- Carries the rod eye of a hydraulic tilt cylinder on one side of a steel lug.
- Datum: the lug's inner face. The lug and its boss give a 25 mm reamed hole, 25 mm long.
- Beyond it sits the cylinder's eye: 25 mm bore with PTFE lining, 20 mm wide, centred at 36 mm. There is no support on its far side.
- An end washer with an M10 screw keeps the eye on.
- Push or pull of up to 31.4 kN: the cylinder's 40 mm bore at 250 bar, where its relief lets out locked oil that warms. The eye swings slowly.
- The pin must not turn in the lug, yet must be renewable. It can be put in from the inner face.
- Rain and grit; 40 pieces a year.

Because the eye overhangs, bending decides the material. The tight seat ends at 23 mm, 13 mm from the eye's centre, so the moment is 31.4 × 13 = 408 N m. With the screw's 8.5 mm core drilled out, that gives about 268 MPa. Heat-treated 42CrMo4 bar carries this with a wide margin.

The seat is 25.04 mm, a press fit in the reamed hole. The journal is 24.92 mm, so the eye slides on. A short taper joins the two, with no sharp shoulder where bending is greatest.

The journal ends at 47 mm, which leaves the 20 mm eye 2 mm of float under its washer. A head of 32 × 3 mm on the inner face stops the pin pulling through, and the pin presses out the way it came.

It is turned, then hard chromed for the PTFE lining and against rust.

The model, in build123d:

```python
"""Rod pin."""

from collections import namedtuple
from math import cos, radians, sin, sqrt
from build123d import *

SIDES = (-1, 1)
QUARTERS = [(-1, 1), (-1, -1), (1, 1), (1, -1)]
RIGHT = (1, 0, 0)
FRONT = (0, -1, 0)
BACK = (0, 1, 0)
DOWN = (0, 0, -1)
UP = (0, 0, 1)
PITCH = {3: 0.5, 4: 0.7, 5: 0.8, 6: 1, 8: 1.25, 10: 1.5, 12: 1.75, 20: 1.5}  # M20 x 1.5 is the thread of cable glands
CLEAR = {3: 3.4, 4: 4.5, 5: 5.5, 6: 6.6, 8: 9, 10: 11, 12: 13.5}
PORT_D, PORT_PITCH, PORT_CORE = 13.16, 1.337, 11.8  # G1/4 to ISO 228
VENT_D = 5  # in each tube that welding closes
Section = namedtuple("Section", "w h wall r")
RAIL = Section(80, 50, 4, 8)
SLOTTED = Section(80, 30, 3, 6)
BRACKET = Section(40, 60, 4, 8)
CENTRE_BAR = Section(40, 40, 4, 8)
TANK = Section(80, 80, 4, 8)
SLOT = 13  # passes M12
POST_LENGTH = 1180
INNER_RAIL_Z = 190
OUTER_RAIL_Z = INNER_RAIL_Z + RAIL.h + SLOT
RAIL_TOP = OUTER_RAIL_Z + RAIL.h / 2
BRACE_ANGLE, BRACE_RUN = 35, 125
BRACE_LENGTH = BRACE_RUN / cos(radians(BRACE_ANGLE))
BRACKET_X = 528
BRACKET_LENGTH = 100
BRACKET_PAD_Z = 360
SLEEVE_D = 20  # welded in and dressed flush where a bolt would crush a tube
CLAMP_PLATE_T = 15
ARM_BOLT_Z = 22
PLATE_Z = 20
PLATE_T = 20
PLATE_TOP = PLATE_Z + PLATE_T
PAD_SCREW_X, PAD_SCREW_Y, PAD_PORT_R, PAD_PORT_ANGLE = 75, 27, 85, 135
BRIDGE_T = 10
BRIDGE_SEAT = 36
STUD_D = 26
STUD_COLLAR_T = 8
BALL_R = 23
BALL_Z = PLATE_TOP + BRIDGE_SEAT / 2 - BALL_R * sqrt(2)
STUD_FOOT = BALL_Z + sqrt(BALL_R**2 - STUD_D**2 / 4)
SPRING_FITTED = 30
SPRING_TOP = PLATE_TOP + BRIDGE_T + SPRING_FITTED
STUD_TOP = SPRING_TOP + STUD_COLLAR_T
MANIFOLD_L = 240
MANIFOLD_H = 25
MANIFOLD_X = 370
GALLERY_Y = 15
BLUE_PORTS, BLACK_PORTS, MANIFOLD_SCREWS = (270, 330, 390), (300, 360, 420), (285, 465)
SEAT_T = 12
SEAT_PILOT = 3
SEAT_CLAMP_AT = (238, 86)  # four holes by which the welded frame is screwed down to be milled
MODULE = 4
RING_TEETH = 156
PINION_TEETH = 18
RING_T = 44
RING_STEP = 6
OUTER_BOLT_R, OUTER_BOLTS, INNER_BOLT_R, INNER_BOLTS = 285, 16, 237, 14
UNION_SCREW_Z = 40
STAY_SCREW = (10, 135)
CARRIER_T = 22
LAND_DEPTH = 2
CARRIER_BACK = -SEAT_T - RING_T - RING_STEP + LAND_DEPTH
CARRIER_Y = CARRIER_BACK - CARRIER_T
PIVOT_D = 35
CHEEK_T = 15
TONGUE_T = 25
PIVOT_GAP = 1
FORK = TONGUE_T + 2 * PIVOT_GAP + 2 * CHEEK_T
BUSH_OD = 41
PIN_PLAY = 0.08
KEEPER_SCREW = (26, 20)
PIN_TAIL = 14
LUG_X = 266
LUG_T = 20
LUG_Y = -300
LUG_Z = -57
GUARD_SCREW = (28, -261)
CENTRES = MODULE * (RING_TEETH + PINION_TEETH) / 2
PINION_ANGLE, DRIVE_LEAN = 40, 20
PINION_X, PINION_Z = CENTRES * sin(radians(PINION_ANGLE)), -CENTRES * cos(radians(PINION_ANGLE))
PINION_Y = -14
LID_BOSS_L = 10
DRIVE_PLATE_T = 10
DRIVE_BOLT_R = 78
DRIVE_BOLT_AXIS = 62
DRIVE_BOLT_STEP = 43
DOWEL_D = 8
DOWEL_R = 80
DOWEL_PLAY = 0.1
GEARBOX_W = 92
GEARBOX_BOLT_R = 42.5
HUB_START = PINION_Y - CARRIER_Y + DRIVE_PLATE_T
SHAFT_ENDS = (1, HUB_START + GEARBOX_W - 1)
HOUSING_FLANGE_T = 13
FLANGE_T = 8
FLANGE_BOLT_R = 37.5
ADAPTER_L = 32
CYLINDER_X = 302
CYLINDER_TOP = 638
EYE_D = 25
JOURNAL_L, PIN_PRESS, PIN_HEAD_D, PIN_HEAD_T = 22, 0.04, 32, 3  # the pins are pressed in from inside, and can be renewed
JOURNAL_X = CYLINDER_X - JOURNAL_L / 2
HEAD_X = 260
SIDE_T = 10
FLOOR_T = 10
BACK_T = 5
DOUBLER_T = 12
INSIDE_X = HEAD_X - SIDE_T
LIFT_T = 20
LIFT_CHEEK_T = 15
LIFT_GAP = 0.75
LIFT_PINS, LIFT_PIN_Z, LIFT_PIN_D, LIFT_PIN_PLAY = (-345, -175), 922, 25, 0.15
LIFT_FORK = LIFT_T + 2 * (LIFT_GAP + LIFT_CHEEK_T)
COVER_FRAME_T = 5
COVER_SCREWS = [(s * 236, z) for s in SIDES for z in (178, 348, 508, 667)] + [(0, 159)]
PANEL_SCREWS = [(s * 236, z) for s in SIDES for z in (697, 845)] + [(s * 108, 854) for s in SIDES]
SIDE_PORT_Y = -250
INLET_Z = 825
BREATHER_Z = 795
LEAD_AT = (-215, 530)
FLOOR_GLANDS = [(135, -345), (168, -345), (201, -345), (168, -312), (135, -312)]
TANK_PORTS = (-150, -100, -40)
TANK_CAP_T = 8
TANK_DRAIN = 29
BOSS_L = 12
STRAP_Y = -235
STRAP_BOLTS = (-215, 75)
BACKUP_AT = (150, -275)
BACKUP_FOOT = 58
PUMPS_AT, PUMP_FEET = [(-145, 400), (20, 400)], (66, 32)
CHARGER_AT, CHARGER_FEET = (-145, 510), (68, 35)
FUSE_AT = (-175, 646)
LINE_AT = (-175, 595)
CONTROLLER_AT = (-65, 618)
CONTACTOR_AT = (50, 618)
FOOT_X = 40
FUSE_BOX_AT = (170, 640)
EARTH_AT = (-205, 452)
BOARD_AT = (20, 515)
BOARD_HOLES = [(x, y) for x in (-80, 0, 80) for y in (-59, 59)]


def polar(r, angle):
    return r * cos(radians(angle)), r * sin(radians(angle))


def circle_of(r, count, start=0):
    return [polar(r, start + 360 * k / count) for k in range(count)]


def corners_of(x, y):
    return [(sx * x, sy * y) for sx, sy in QUARTERS]


def moved(centre, points):
    return [(centre[0] + x, centre[1] + y) for x, y in points]


def drive_bolts(side):
    """The three bolts of a drive plate, about its pinion."""
    return [(-side * x, y) for x, y in (polar(DRIVE_BOLT_R, DRIVE_BOLT_AXIS + k * DRIVE_BOLT_STEP) for k in (-1, 0, 1))]


def drive_dowels(side):
    """The two dowels of a drive plate, between its bolts."""
    return [(-side * x, y) for x, y in (polar(DOWEL_R, DRIVE_BOLT_AXIS + k * DRIVE_BOLT_STEP / 2) for k in SIDES)]


OUTER_BOLT_AT, INNER_BOLT_AT = circle_of(OUTER_BOLT_R, OUTER_BOLTS, 180 / OUTER_BOLTS), circle_of(INNER_BOLT_R, INNER_BOLTS, -90)
DRIVE_BOLT_AT = [p for s in SIDES for p in moved((s * PINION_X, PINION_Z), drive_bolts(s))]
DRIVE_DOWEL_AT = [p for s in SIDES for p in moved((s * PINION_X, PINION_Z), drive_dowels(s))]
GUARD_SCREW_AT, STAY_SCREW_AT = ([(s * x, z) for s in SIDES] for x, z in (GUARD_SCREW, STAY_SCREW))
BACKUP_SCREW_AT = [(s * BACKUP_FOOT, 0) for s in SIDES]
WALL_SCREW_AT = [*(p for c in PUMPS_AT for p in moved(c, corners_of(*PUMP_FEET))), *moved(CHARGER_AT, corners_of(*CHARGER_FEET)),
                 *((x + s * FOOT_X, z) for x, z in (FUSE_AT, LINE_AT, CONTROLLER_AT, CONTACTOR_AT, FUSE_BOX_AT) for s in SIDES)]
MOTOR_SCREW_AT, ADAPTER_SCREW_AT = circle_of(FLANGE_BOLT_R, 4), circle_of(FLANGE_BOLT_R, 4, 45)
PAD_SCREW_AT, PAD_PORT_AT = corners_of(PAD_SCREW_X, PAD_SCREW_Y), polar(PAD_PORT_R, PAD_PORT_ANGLE)
Bore = namedtuple("Bore", "at along d depth pitch core reamed", defaults=(0, 0, False))


def tapped(points, top, d, depth, core=0):
    return [Bore((x, y, top), DOWN, d, depth, PITCH.get(d, PORT_PITCH), core) for x, y in points]


def reamed(points, top, d):
    return [Bore((x, y, top), DOWN, d, top, reamed=True) for x, y in points]


def vent(section, x):
    return Bore((x, section.w / 2, 0), FRONT, VENT_D, section.wall)


def pad_hole(section, x=0):
    return Bore((x, -section.w / 2, 0), BACK, SLEEVE_D + 0.2, section.w)


def end_thread(z, along, d=10, depth=21):
    return Bore((0, 0, z), along, d, depth, PITCH[d], depth + 5)


def gallery(y, ports):
    ends = [Bore((s * MANIFOLD_L / 2, y, 0), (-s, 0, 0), PORT_D, 10, PORT_PITCH, MANIFOLD_L / 2 + 2) for s in SIDES]
    return tapped([(x - MANIFOLD_X, y) for x in ports], MANIFOLD_H / 2, PORT_D, 8, MANIFOLD_H / 2 - 2) + ends


PAD_PLATE_HOLES = tapped(PAD_SCREW_AT, PLATE_TOP, 8, 14, 16) + tapped([PAD_PORT_AT], PLATE_TOP, PORT_D, PLATE_T)
HOLES = {
    "Inner rail": [vent(RAIL, 0)],
    "Outer rail": [vent(RAIL, BRACKET_X / 2)] + tapped([(s * x, 0) for s in SIDES for x in MANIFOLD_SCREWS], RAIL.h / 2, 4, RAIL.wall),
    "Post tube": [vent(SLOTTED, 20 - POST_LENGTH / 2)],
    "Arm tube": [],
    "Inner tie": [pad_hole(RAIL)],
    "Outer tie": [pad_hole(BRACKET)],
    "Centre bar": [vent(CENTRE_BAR, 0)] + [Bore((s * UNION_SCREW_Z, -CENTRE_BAR.w / 2, 0), BACK, 4, CENTRE_BAR.wall, PITCH[4]) for s in SIDES],
    "Brace": [vent(RAIL, BRACE_LENGTH / 2)],
    "Pad bracket": [pad_hole(BRACKET, BRACKET_PAD_Z - RAIL_TOP - BRACKET_LENGTH / 2)],
    "Long sleeve": [end_thread(0, UP, 12, 24)],
    "Ring seat": tapped(OUTER_BOLT_AT, SEAT_T, 10, SEAT_T) + [Bore((x, y, SEAT_T + SEAT_PILOT), DOWN, CLEAR[6], SEAT_T + SEAT_PILOT) for x, y in corners_of(*SEAT_CLAMP_AT)],
    "Clamp plate": tapped([(0, s * ARM_BOLT_Z) for s in SIDES], CLAMP_PLATE_T, 12, CLAMP_PLATE_T),
    "Small pad plate": PAD_PLATE_HOLES,
    "Large pad plate": PAD_PLATE_HOLES,
    "Pad stud": tapped([(0, 0)], STUD_TOP, 12, STUD_TOP - STUD_FOOT),
    "Manifold": gallery(GALLERY_Y, BLUE_PORTS) + gallery(-GALLERY_Y, BLACK_PORTS) + [Bore((x - MANIFOLD_X, 0, MANIFOLD_H / 2), DOWN, CLEAR[4], MANIFOLD_H) for x in MANIFOLD_SCREWS],
    "Carrier plate": tapped(DRIVE_BOLT_AT, CARRIER_T, 12, CARRIER_T) + tapped(GUARD_SCREW_AT + STAY_SCREW_AT, CARRIER_T, 6, CARRIER_T)
    + [Bore((x, y, CARRIER_T), DOWN, CLEAR[12], CARRIER_T) for x, y in INNER_BOLT_AT] + reamed(DRIVE_DOWEL_AT, CARRIER_T, DOWEL_D),
    "Pivot cheek": tapped([(KEEPER_SCREW[0], s * KEEPER_SCREW[1]) for s in SIDES], CHEEK_T, 8, CHEEK_T) + reamed([(0, 0)], CHEEK_T, PIVOT_D),
    "Pivot tongue": reamed([(0, 0)], TONGUE_T, BUSH_OD),
    "Cylinder lug": reamed([(0, LUG_Z)], LUG_T, EYE_D),
    "Rod boss": reamed([(0, 0)], JOURNAL_X - LUG_X - LUG_T, EYE_D),
    "Barrel boss": reamed([(0, 0)], JOURNAL_X - HEAD_X - DOUBLER_T, EYE_D),
    "Side doubler": reamed([(0, 0)], DOUBLER_T, EYE_D),
    "Eye cheek": reamed([(y, LIFT_PIN_Z) for y in LIFT_PINS], LIFT_CHEEK_T, LIFT_PIN_D),
    "Lifting eye": reamed([(y, LIFT_PIN_Z) for y in LIFT_PINS], LIFT_T, LIFT_PIN_D),
    "Pivot pin": [end_thread(FORK + PIN_TAIL, DOWN, 6, 8)._replace(core=FORK / 2 + PIN_TAIL + 3), Bore((-PIVOT_D / 2, 0, FORK / 2), RIGHT, 3, 16, 0, 16)],  # grease way
    "Rod pin": [end_thread(JOURNAL_X + JOURNAL_L - LUG_X, DOWN)],
    "Barrel pin": [end_thread(JOURNAL_X + JOURNAL_L - INSIDE_X, DOWN)],
    "Eye pin": [end_thread(LIFT_FORK + 0.5, DOWN)],
    "Drive plate": [Bore((x, y, DRIVE_PLATE_T), DOWN, CLEAR[8], DRIVE_PLATE_T) for x, y in circle_of(GEARBOX_BOLT_R, 4, -DRIVE_LEAN)] + reamed(drive_dowels(-1), DRIVE_PLATE_T, DOWEL_D + DOWEL_PLAY),
    "Guard boss": tapped([(0, 0)], LID_BOSS_L, 5, LID_BOSS_L),
    "Bearing housing": [Bore((x, y, HOUSING_FLANGE_T), DOWN, CLEAR[8], HOUSING_FLANGE_T) for x, y in circle_of(GEARBOX_BOLT_R, 4, 45)],
    "Pinion shaft": [end_thread(SHAFT_ENDS[0], UP), end_thread(SHAFT_ENDS[1], DOWN)],
    "Motor adapter": tapped(MOTOR_SCREW_AT, ADAPTER_L, 6, FLANGE_T)  # the inner flange's screws go in through the outer flange
    + [Bore((x, y, z), DOWN, d, FLANGE_T) for z, d in ((ADAPTER_L, 9), (FLANGE_T, CLEAR[5])) for x, y in ADAPTER_SCREW_AT],
    "Left side plate": tapped([(SIDE_PORT_Y, INLET_Z)], SIDE_T, 20, SIDE_T) + reamed([(LUG_Y, CYLINDER_TOP)], SIDE_T, EYE_D),
    "Right side plate": tapped([LEAD_AT, (SIDE_PORT_Y, BREATHER_Z)], SIDE_T, 20, SIDE_T) + reamed([(LUG_Y, CYLINDER_TOP)], SIDE_T, EYE_D),
    "Floor plate": tapped(FLOOR_GLANDS, FLOOR_T, 20, FLOOR_T) + tapped([(x, STRAP_Y) for x in STRAP_BOLTS], FLOOR_T, 8, FLOOR_T) + tapped(moved(BACKUP_AT, BACKUP_SCREW_AT), FLOOR_T, 5, FLOOR_T),
    "Back plate": tapped(WALL_SCREW_AT + [EARTH_AT], BACK_T, 5, BACK_T) + tapped(moved(BOARD_AT, BOARD_HOLES), BACK_T, 3, BACK_T),
    "Cover frame": tapped(COVER_SCREWS + PANEL_SCREWS, COVER_FRAME_T, 5, COVER_FRAME_T),
    "Vacuum tank": [Bore((x, -TANK.w / 2, 0), BACK, 10, TANK.wall) for x in TANK_PORTS],
    "Tank cap": tapped([(-TANK_DRAIN, 0)], TANK_CAP_T, PORT_D, TANK_CAP_T),
    "Tank boss": tapped([(0, 0)], BOSS_L, PORT_D, BOSS_L),
}
ON_FOOT = (Align.CENTER, Align.CENTER, Align.MIN)


def core_of(bore):
    """The drill for a hole: the stock tapping size under a thread."""
    return bore.d if not bore.pitch else PORT_CORE if bore.d == PORT_D else {8: 6.8, 12: 10.2}.get(bore.d, round(bore.d - bore.pitch, 1))


def rod(d, length, at=(0, 0, 0), along=UP, mode=Mode.ADD):
    with Locations(Plane(at, z_dir=along)):
        Cylinder(d / 2, length, align=ON_FOOT, mode=mode)


def turned(profile, mode=Mode.ADD):
    """Revolves a profile of (radius, z) about Z."""
    with BuildSketch(Plane.XZ) as half:
        Polygon(*profile, align=None)
    revolve(half.sketch, Axis.Z, mode=mode)


def drill(bores):
    for bore in bores:
        rod(bore.d, bore.depth, bore.at, bore.along, Mode.SUBTRACT)
        if bore.core:
            rod(core_of(bore), bore.core, bore.at, bore.along, Mode.SUBTRACT)


def pin_profile(piece):
    """(diameter, z) from the tip to the head. A cylinder's pin is tight in its seat and has play in the eye; nowhere is it shouldered."""
    end = HOLES[piece][0].at[2]
    if piece == "Eye pin":
        shank = [(LIFT_PIN_D - LIFT_PIN_PLAY, z) for z in (end - 1, 0)]
    else:
        shank = [(EYE_D - PIN_PLAY, z) for z in (end - 1, end - JOURNAL_L)] + [(EYE_D + PIN_PRESS, z) for z in (end - JOURNAL_L - 2, 0)]
    return [(shank[0][0] - 2, end), *shank, (PIN_HEAD_D, 0), (PIN_HEAD_D, -PIN_HEAD_T)]


piece = "Rod pin"

profile = pin_profile(piece)
with BuildPart() as pin:
    turned([(0, profile[0][1]), *[(d / 2, z) for d, z in profile], (0, -PIN_HEAD_T)])
    drill(HOLES[piece])

result = pin.part
```
